The brushless motor of a conveyor roller has six wound teeth. Each end of its steel stack needs a piece that keeps the wire off the sheets' edges and contains the end turns. Zero is the stack's end face, outward positive.

- Stack: bore 19 mm, teeth 5.6 mm wide, slots from the flat shoe backs, 10.5 mm off the axis, to 18 mm radius. Mouths are 2.6 mm; slot walls carry 0.15 mm of coating.
- End turns rise to 5 mm. The winding needle needs a 2.2 mm lane between teeth.
- Rotor: 18 mm across, turning inside.
- Sensor board, one end only: 38 mm disc from 7.5 to 9.1 mm, with three edge notches 2.7 mm wide, on tooth centrelines 120° apart.
- Surrounding bracket: 38.3 mm bore, ledge at 9.6 mm.

24 V; windings reach about 105 °C. Make 200,000 a year, one design for both ends.

Hot windings and thin walls point to flame-retardant PA6, injection moulded.

A 1 mm cheek covers the ends of the teeth. Over each tooth it is 6 mm wide, 0.2 mm proud on both sides, so the wire bends round plastic and not round a steel edge. Short spigots, 0.8 mm thick, reach 3 mm into the slots behind the shoes and locate the piece. They stand 0.2 mm off the steel to clear the coating.

Six fences, 4 mm high, keep the end turns from falling onto the rotor. They are 9.6 mm wide, which leaves just the 2.2 mm lane for the needle between neighbours.

The outer rim, 38 mm across and 1.2 mm thick, rises to 7.5 mm. The board rests on it, 2.5 mm above the end turns. Three keys, 2.5 mm wide, enter the board's notches and so time its sensors to the teeth. They are 1.4 mm high, less than the board's thickness, and at the end without a board they still clear the bracket's ledge.

CAD program (CadQuery, mm):

```python
"""Insulator."""

from math import cos, radians, tan
import cadquery as cq

DRAFT = 1
SLOPE = tan(radians(DRAFT))
STATOR_BORE = 19
SLOTS = 6
SLOT_R = 18
TOOTH_W = 5.6
SHOE_R = 10.5
SLOT_MOUTH = 2.6
LINER, COAT_ROOM, LINER_L, CHEEK_T, RIM_T, RIM_H, KEYS, KEY_W = 1, 0.2, 3, 1, 1.2, 7.5, 3, 2.5
END_TURN = 4
BOARD_D = 38
BOARD_T = 1.6


def slots(inset, shoe):
    """The stator's slots with their mouths, drawn in by 'inset' at teeth and yoke and by 'shoe' behind the shoes."""
    return (
        cq.Sketch()
        .circle(SLOT_R - inset)
        .regularPolygon((SHOE_R + shoe) / cos(radians(180 / SLOTS)), SLOTS, mode="s")
        .parray(SHOE_R, 0, 360, SLOTS)
        .rect(SLOT_R, TOOTH_W + 2 * inset, mode="s")
        .reset()
        .parray(SHOE_R, 180 / SLOTS, 360, SLOTS)
        .rect(SLOT_R - SHOE_R, SLOT_MOUTH)
        .reset()
        .clean()
    )


rim = BOARD_D / 2
cheek = (
    cq.Workplane("XY")
    .circle(rim)
    .circle(STATOR_BORE / 2 + 0.3)
    .extrude(CHEEK_T)
    .cut(cq.Workplane("XY").placeSketch(slots(COAT_ROOM, LINER)).extrude(CHEEK_T))
)

# spigots behind the shoes, clear of the slots' epoxy coat
spigots = (
    cq.Workplane("XY")
    .placeSketch(slots(COAT_ROOM, COAT_ROOM))
    .extrude(-LINER_L)
    .cut(cq.Workplane("XY").placeSketch(slots(COAT_ROOM, LINER)).extrude(-LINER_L))
)

# fences between end turns and rotor
fences = (
    cq.Workplane("XY", origin=(0, 0, CHEEK_T))
    .polarArray(SHOE_R + LINER - CHEEK_T / 2, 0, 360, SLOTS)
    .rect(CHEEK_T, TOOTH_W + END_TURN)
    .extrude(END_TURN, taper=DRAFT)
)

lean = RIM_H * SLOPE / 2
wall = (
    cq.Workplane("XZ")
    .polyline([(rim - RIM_T, CHEEK_T), (rim, CHEEK_T), (rim - lean, RIM_H), (rim - RIM_T + lean, RIM_H)])
    .close()
    .revolve(360, (0, 0, 0), (0, 1, 0))
)

# keys that time the board to the slots
keys = (
    cq.Workplane("XY", origin=(0, 0, RIM_H))
    .polarArray(rim - RIM_T / 2, 0, 360, KEYS)
    .rect(0.9, KEY_W)
    .extrude(BOARD_T - 0.2)
)

result = cheek.union(spigots).union(fences).union(wall).union(keys)
```
